Two motors on a drone's arm tip are joined by metal parts with electronics between them. A cover in two halves keeps spray out; it carries no thrust. 160 halves are needed a year, and one shape should serve above and below.

From the pod's centre, x outward, z toward the motor:

- Arm tube, 25 across, comes in along x and ends at x = -22.
- Motor plate, outer face at z = 22, 2 thick: 80 long, from x = -40 to 40; 42 wide from the inner end to x = 8, then tapering to 29 at the outer. Its corners are rounded by 5, the bends at x = 8 by 40. Metal posts meet its back: 8 wide from x = -39 to -22 at y = ±16, and 7 round at (35, ±10.5).
- Cooling plates, 66 x 38 x 1.5, stand upright from x = -30 to 36, inner faces at y = ±23, half in each cover. Tongues 0.8 thick, flush with the inner face, stick out 2 at both ends.
- The motor's rotor, 55 across, turns above z = 31.

With no thrust to carry, the cover can be thin: 1.6 mm of ASA, printed solid on its roof and painted. ASA stands the sun.

To make the halves identical, the seam's lip, 1 thick, is only on one side of the middle. Turned over, each half laps into the other. The edges stop 0.2 short of the middle plane, which leaves a 0.4 gap for sealant.

The motor plate drops flush into the roof and is sealed on a ledge 2 wide. The ledge lies 0.1 below the plate, and is cut away round the posts, so metal meets metal and the print is never clamped. The cooling plates slide into grooves at the ends of their windows, with 0.2 of play.

The tube's hole is 25.4. The plan narrows toward both ends, the ends droop, and outer edges are rounded by 3. Inside, the corners stay square, so the wall thins from 1.6 to 1.0 along the roof's long edges, which is enough to keep spray out.

CAD program (build123d, mm):

```python
"""Pod shell. Upper and lower half alike, and outside the motors' load path: a motor plate lies flush in the roof, sealed on a ledge. Each side plate slides into
grooves at the ends of its window, and a lip on one side of the seam laps into the other half."""

import math
from build123d import *

BOND = 0.2
TUBE_D = 25
TUBE_END = -22
POD_END, POD_NOSE, POD_HALF, POD_H, POD_WALL, POD_EDGE = 68, 64, 25, 22, 1.6, 3
POD_SCREWS = [(-35, 16), (-35, -16), (35, 10.5), (35, -10.5)]
MOTOR_PLATE_T = 2
LEDGE_W, LEDGE_T, POD_LIP_T, POD_LIP_H, POST_D = 2, 1.5, 1, 2.5, 7
CARRIER_L = 17
CARRIER_HALF = POD_H - MOTOR_PLATE_T
CARRIER_POST = 8
SIDE_X = 3
SIDE_Y = 23
SIDE_L = 66
SIDE_H = 38
TONGUE = 2
TONGUE_T = 0.8
DOWN = (Align.CENTER, Align.CENTER, Align.MAX)
X = Vector(1, 0, 0)


def block(x0, x1, y0, y1, z0, z1, mode=Mode.ADD):
    with Locations((min(x0, x1), min(y0, y1), min(z0, z1))):
        Box(abs(x1 - x0), abs(y1 - y0), abs(z1 - z0), align=Align.MIN, mode=mode)


def holes(places, d, depth, above=0):
    """Holes that start at each place, or so far above it, and run down its z."""
    with Locations(*places), Locations((0, 0, above)):
        Cylinder(d / 2, depth + above, align=DOWN, mode=Mode.SUBTRACT)


def facing(point, way):
    return Plane(point, z_dir=way).location


def rounded(corners):
    """A flat face through corners (x, y, radius)."""
    points, ends, edges = [Vector(x, y) for x, y, _ in corners], [], []
    for k, (p, (_, _, r)) in enumerate(zip(points, corners)):
        back, on = (points[k - 1] - p).normalized(), (points[(k + 1) % len(points)] - p).normalized()
        half = math.radians(back.get_angle(on)) / 2
        ends.append((p + back * (r / math.tan(half)), p + on * (r / math.tan(half))))
        if r:
            edges.append(Edge.make_three_point_arc(ends[-1][0], p + (back + on).normalized() * (r / math.sin(half) - r), ends[-1][1]))
    edges += [Edge.make_line(a[1], b[0]) for a, b in zip(ends, ends[1:] + ends[:1]) if (a[1] - b[0]).length > 1e-6]
    face = Face(Wire(edges))
    return face if face.normal_at().Z > 0 else -face


def grown(face, amount):
    with BuildSketch() as sketch:
        add(face)
        offset(amount=amount)
    return sketch.face()


def pod_body(inset):
    """The pod's outside, or its room: a side view with drooping ends, cut by a plan that narrows toward both."""
    end, tip, half, high = POD_END - inset, POD_NOSE - inset, POD_HALF - inset, POD_H - inset
    side = [(-end, -5, 0), (-end, high - 6.5, 0), (-50, high, 30), (51, high, 22), (tip, high - 8, 0), (tip, -5, 0)]
    plan = [(-end, half - 5, 0), (-44, half, 80), (50, half, 45), (tip, half - 4.5, 0)]
    with BuildPart() as part:
        with BuildSketch(Plane.XZ):
            add(rounded(side))
        extrude(amount=POD_HALF + 1, both=True)
        with BuildSketch():
            add(rounded(plan + [(x, -y, r) for x, y, r in plan[::-1]]))
        extrude(amount=POD_H + 1, both=True, mode=Mode.INTERSECT)
        if not inset:
            creases = [e for e in part.edges() if e.bounding_box().max.Z > 0 and (e.bounding_box().size.X > 1 or abs(e.center().X) > tip - 1)]
            fillet(creases, POD_EDGE)
    return part.part


def motor_plate_outline():
    (x0, y0), (x1, y1) = POD_SCREWS[0], POD_SCREWS[2]
    half = [(x0 - 5, y0 + 5, 5), (8, y0 + 5, 40), (x1 + 5, y1 + 4, 5)]
    return rounded(half + [(x, -y, r) for x, y, r in half[::-1]])


x0, x1 = SIDE_X - SIDE_L / 2 - BOND, SIDE_X + SIDE_L / 2 + BOND
plate, ledge = motor_plate_outline(), CARRIER_HALF - BOND / 2
with BuildPart() as root:
    add(pod_body(POD_WALL / 2))
    block(-70, 70, 0.5, 30, 1, 1 + POD_LIP_H, Mode.INTERSECT)
with BuildPart() as lip:
    add(pod_body(POD_WALL + BOND))
    block(-70, 70, 0.5, 30, -POD_LIP_H, 1, Mode.INTERSECT)
    add(root.part)
    add(pod_body(POD_WALL + BOND + POD_LIP_T), mode=Mode.SUBTRACT)
    block(x0 - 8, x1 + 5, 0, 30, -6, 6, Mode.SUBTRACT)
    block(-70, 0, 0, TUBE_D / 2 + 1, -6, 6, Mode.SUBTRACT)
with BuildPart() as part:
    add(pod_body(0))
    add(pod_body(POD_WALL), mode=Mode.SUBTRACT)
    with BuildSketch(Plane.XY.offset(ledge - LEDGE_T)):
        add(grown(plate, LEDGE_W + 0.6))
    extrude(amount=LEDGE_T + 0.8)
    for side in (1, -1):
        for x, way in ((x0, -1), (x1, 1)):
            block(x, x + way * (TONGUE + 1.5), side * (SIDE_Y - 1.5), side * (SIDE_Y + 1), 0, POD_H - POD_WALL + 0.5)
        block(x0, x1, side * (SIDE_Y - BOND), side * 30, -6, SIDE_H / 2 + BOND, Mode.SUBTRACT)
        block(x0 - TONGUE, x1 + TONGUE, side * (SIDE_Y - BOND), side * (SIDE_Y + TONGUE_T + BOND), -6, SIDE_H / 2 + BOND, Mode.SUBTRACT)
    block(-70, 70, -30, 30, -6, BOND, Mode.SUBTRACT)
    add(lip.part)
    holes([facing((-POD_END, 0, 0), -X)], TUBE_D + 2 * BOND, 5)
    with BuildSketch(Plane.XY.offset(ledge)):
        add(grown(plate, BOND))
    extrude(amount=POD_H, mode=Mode.SUBTRACT)
    with BuildSketch(Plane.XY.offset(CARRIER_HALF + BOND)):
        add(grown(plate, -LEDGE_W))
        with Locations(*POD_SCREWS[2:]):
            Circle(POST_D / 2 + BOND)
        with Locations(*[(TUBE_END - CARRIER_L / 2, y) for _, y in POD_SCREWS[:2]]):
            Rectangle(CARRIER_L + 2 * BOND, CARRIER_POST + 2 * BOND)
    extrude(amount=-4, mode=Mode.SUBTRACT)

result = part.part
```
